- Links the first and second axes of a gimbal that lets a user's hand turn freely. The user moves its mass with every turn of the hand.
- Origin: the hand's centre, where the axes cross. The first axis is y, the second x.
- First fitting: a stub 10.95 mm across, 14 long, from (14, 216) along +x.
- Second fitting: an equal stub from (169, 14) along +y.
- Each stub has a 2 mm cross hole 7 mm from its root, square to the xy plane.
- The path between them stays in that plane and passes outside the hand.
- Encoder leads of 3 mm are tied along it.
- Load: 8.8 N at the origin, in any direction.
- Used in dry labs; 30 a year.

A single bent tube joins the two stubs with no joint between them. It is 6061-T6, 12.7 mm outside with a 1 mm wall.

The farthest point of its centre line lies 221 mm from the hand, so 8.8 N bends it with 1.95 Nm, or 20 MPa, and 22 MPa where the ends are reamed. That leaves room for the thin wall, which keeps the tube to 29 g. A 2 mm wall would add 22 g for the user to swing.

One 90° bend of 140 mm radius makes the turn. That is eleven tube diameters, gentle enough for a 1 mm wall. It leaves straight ends of 15 and 62 mm. A radius over 140.5 mm would run into the first socket, which needs 14.5 mm of straight tube.

Both ends are reamed to 11 mm for the bonded stubs. Cross holes of 2 mm take pins that hold the two axes square.

CAD program (CadQuery, mm):

```python
"""Outer arc."""

import cadquery as cq

CROSS_PIN = 2  # a spring pin clocks each bonded joint and sets its length
TUBE_D = 12.7
ARC_WALL = 1
ARC_SOCKET_D = 11
SHORT_STUB = 14
SHORT_PIN = SHORT_STUB / 2
GIMBAL_R = (234, 160, 156)  # inner faces of the hubs
GIMBAL_STUB_Z = 9
GIMBAL_ROOT = 14
CLAMP_STUB_Z = -18
OUTER_ARC_R = 140

# From the clamp to the next hub, round the hand's centre: y along the first axis, x along the second.
y, x = GIMBAL_R[0] + CLAMP_STUB_Z, GIMBAL_R[1] + GIMBAL_STUB_Z
path = (
    cq.Workplane("XY")
    .moveTo(GIMBAL_ROOT, y)
    .lineTo(x - OUTER_ARC_R, y)
    .tangentArcPoint((x, y - OUTER_ARC_R), relative=False)
    .lineTo(x, GIMBAL_ROOT)
)

tube = (
    cq.Workplane("YZ", origin=(GIMBAL_ROOT, y, 0))
    .circle(TUBE_D / 2)
    .circle(TUBE_D / 2 - ARC_WALL)
    .sweep(path)
)

for plane, origin, way in (("YZ", (GIMBAL_ROOT, y, 0), 1), ("XZ", (x, GIMBAL_ROOT, 0), -1)):
    socket = cq.Workplane(plane, origin=origin).circle(ARC_SOCKET_D / 2).extrude(way * (SHORT_STUB + 0.5))
    tube = tube.cut(socket)

# Holes right through, for spring pins; each point is the middle of its pin.
cross_holes = (
    cq.Workplane("XY")
    .pushPoints([(GIMBAL_ROOT + SHORT_PIN, y), (x, GIMBAL_ROOT + SHORT_PIN)])
    .circle(CROSS_PIN / 2)
    .extrude(15, both=True)
)

result = tube.cut(cross_holes)
```
